- Holds two charging contacts under a robot's steel chassis and insulates them from it. 24 V, 2 A.
- Datum: midway between the contacts' terminals, on the chassis underside, which is 32 mm above the floor.
- Contacts: bronze strips 14 mm wide and 0.5 mm thick at 18 mm to each side. Each has an M4 terminal screw and, 12 mm ahead of it, an M3 screw that stops it turning.
- The strips drop 10 mm below their feet. Their rubbing faces must hang 15.5 to 17.5 mm above the floor.
- Chassis: a window 58 mm wide, from 22 mm ahead of the datum to 10 mm behind it, and M4 threads 40 mm to each side.
- Each strip is pushed up with about 4 N at every docking.
- Indoor dust; 2,000 a year.

Paper phenolic insulates, stays flat under screws and saws cleanly from strip, so this is a plain rectangle of 98 x 30 x 5 mm with six drilled holes.

The thickness comes from the dock's height: 32 - 5 - 0.5 - 10 leaves the contacts 16.5 mm above the floor, the middle of the range.

The block spans the chassis window and overlaps it by 20 mm at each end, where the two M4 fixing screws sit. The live screws and nuts stand in the open window, 7 mm from its side edges.

Each strip gets a 4.5 mm and a 3.4 mm hole, so that it cannot swing toward its neighbour. The two strips stay 36 - 14 = 22 mm apart. All six holes are drilled in one jig, which fixes the contacts' pitch.

The part in FreeCAD (millimetres):

```python
"""Contact block. Its underside lies at z = 0, 5 mm below the datum on the chassis; -y is ahead."""

import FreeCAD as App
import Part
from FreeCAD import Vector

SIDES = (1, -1)  # the robot's left and right
CLEAR = {2: 2.4, 2.5: 2.9, 3: 3.4, 4: 4.5, 5: 5.5, 6: 6.6}
CONTACT_X = 18
CONTACT_BLOCK_T = 5
CONTACT_SCREW_X = 40
CONTACT_HEEL = -12
CONTACT_BLOCK = (98, 30)


def both(points):
    """Points on the left, each with its mirror image on the right."""
    return [(s * p[0], *p[1:]) for p in points for s in SIDES]


def contact_block_holes():
    return [(x, y, CLEAR[d]) for x, y, d in both([(CONTACT_X, 0, 4), (CONTACT_X, CONTACT_HEEL, 3), (CONTACT_SCREW_X, 0, 4)])]


length, width = CONTACT_BLOCK
carrier = Part.makeBox(length, width, CONTACT_BLOCK_T, Vector(-length / 2, CONTACT_HEEL / 2 - width / 2, 0))
for x, y, d in contact_block_holes():
    carrier = carrier.cut(Part.makeCylinder(d / 2, CONTACT_BLOCK_T + 2, Vector(x, y, -1)))

result = carrier
Part.show(result)
```
